- Bottom of a small floating robot that crawls sideways (along y) in shallow sea water. It ties the frame together.
- Datum: centre of the underside; x lengthwise, z up. The frame stands at z = 5.
- Two uprights, centred on y = ±59, 10 mm thick, feet 310 mm long. Each has M3 screws from below at x = -140, 10, 140, and 3.1 mm pegs, 3 mm long, at x = -148, -10, 148.
- Two rails, y = ±113 to ±126. Screws at x = ±50 and pegs at x = -88, -10, 88, all at y = ±119.5.
- Six pump screws, M3, at x = -100, 0, 100, y = ±119.5.
- All these M3 screws have button heads, 5.7 mm across and 1.65 mm high.
- Screws with 5.5 mm heads inside the uprights, at x = -40 and 65, must be reached from below.
- Upright and rail lengths stray by 0.3%.
- The floor may be 1 mm away, so nothing may project below. Weight costs draught.
- On land it carries 28 N.
- One a year.

The feet's corners lie √(155² + 64²) = 168 mm from the centre, so a 343 mm circle carries them. I trim it to 252 mm, flush with the rails. It is 5 mm cast acrylic, routed in one set-up with the underside up, since all the depth work is on that face.

Fourteen pockets of 70 x 46 mm, 3 mm deep, lie between the lines of screws. They take out about 134 cm³, or 160 g, and hold foam. A 2 mm skin stays above them.

Each upright and rail gets one round 3.4 mm hole, at x = -10. The farthest peg is 158 mm from there and can stray by 0.5 mm, so the other pegs and the screws get slots with 1 mm each way. The screw heads sink into wells 2 mm deep. Holes of 7 mm let a driver through to the inner screws.

The straight sides lead when it crawls, so they are bevelled by 4.5 mm underneath to ride over small steps.

CAD program (CadQuery, mm):

```python
"""Base plate."""

import cadquery as cq

SIDES = (-1, 1)
M3_CLEAR = 3.4
HEAD_WELL = 6.5
HEAD_DEPTH = 2
PITCH = 100
PUMP_X = (-PITCH, 0, PITCH)
STATIONS = [(x, side) for side in SIDES for x in PUMP_X]
PLATE_D, PLATE_W, PLATE_T, PLATE_BEVEL = 343, 252, 5, 4.5
POCKET_DEPTH, POCKET_R = 3, 6  # pockets underneath, for the foam floats
POCKET_L, POCKET_W, POCKET_RIB, SIDE_POCKET_Y = 70, 46, 6, 88.5
ACCESS_D = 7  # lets a driver reach the screws inside the uprights
UPRIGHT_DOWEL_X = (-148, 148)
RAIL_DOWEL_X = (-88, 88)
DATUM_X = -10  # one more peg on each, in the only round hole, places it lengthwise
SLOT_PLAY = 1  # the other pegs and the screws stand in slots, with this much each way for the 0.3% by which sintered nylon strays
UPRIGHT_T = 10
UPRIGHT_FACE = 64
UPRIGHT_Y = UPRIGHT_FACE - UPRIGHT_T / 2
UPRIGHT_SCREW_X = (-140, 10, 140)
CRADLE_X = (-40, 65)
RAIL_IN = 113
RAIL_T = 13
RAIL_Y = RAIL_IN + RAIL_T / 2
RAIL_SCREW_X = (-PITCH / 2, PITCH / 2)
FOOT_SCREWS = [(x, side * y) for side in SIDES for row, y in ((UPRIGHT_SCREW_X, UPRIGHT_Y), (RAIL_SCREW_X, RAIL_Y)) for x in row]
KEEL_SCREWS = [(x, side * RAIL_Y) for x, side in STATIONS]
DATUMS = [(DATUM_X, side * y) for side in SIDES for y in (UPRIGHT_Y, RAIL_Y)]
DOWELS = [(x, side * y) for side in SIDES for row, y in ((UPRIGHT_DOWEL_X, UPRIGHT_Y), (RAIL_DOWEL_X, RAIL_Y)) for x in row]
CRADLE_SCREWS = [(x, side * UPRIGHT_Y) for x in CRADLE_X for side in SIDES]
POCKETS = [(k * (POCKET_L + POCKET_RIB), side * y) for y, row in (((POCKET_W + POCKET_RIB) / 2, (-1.5, -0.5, 0.5, 1.5)), (SIDE_POCKET_Y, (-1, 0, 1))) for k in row for side in SIDES]

half = PLATE_W / 2
profile = (
    cq.Workplane("YZ")
    .polyline([(PLATE_BEVEL - half, 0), (half - PLATE_BEVEL, 0), (half, PLATE_BEVEL), (half, PLATE_T), (-half, PLATE_T), (-half, PLATE_BEVEL)])
    .close()
    .extrude(PLATE_D, both=True)
)
plate = cq.Workplane("XY").circle(PLATE_D / 2).extrude(PLATE_T).intersect(profile)

pockets = (
    cq.Workplane("XY")
    .pushPoints(POCKETS)
    .box(POCKET_L, POCKET_W, POCKET_DEPTH, centered=(True, True, False))
    .edges("|Z")
    .fillet(POCKET_R)
)
plate = plate.cut(pockets)

for places, width, depth in ((FOOT_SCREWS + KEEL_SCREWS, HEAD_WELL, HEAD_DEPTH), (FOOT_SCREWS + KEEL_SCREWS + DOWELS, M3_CLEAR, PLATE_T)):
    plate = plate.cut(cq.Workplane("XY").pushPoints(places).slot2D(2 * SLOT_PLAY + width, width).extrude(depth))

for places, diameter in ((CRADLE_SCREWS, ACCESS_D), (DATUMS, M3_CLEAR)):
    plate = plate.cut(cq.Workplane("XY").pushPoints(places).circle(diameter / 2).extrude(PLATE_T))

result = plate
```
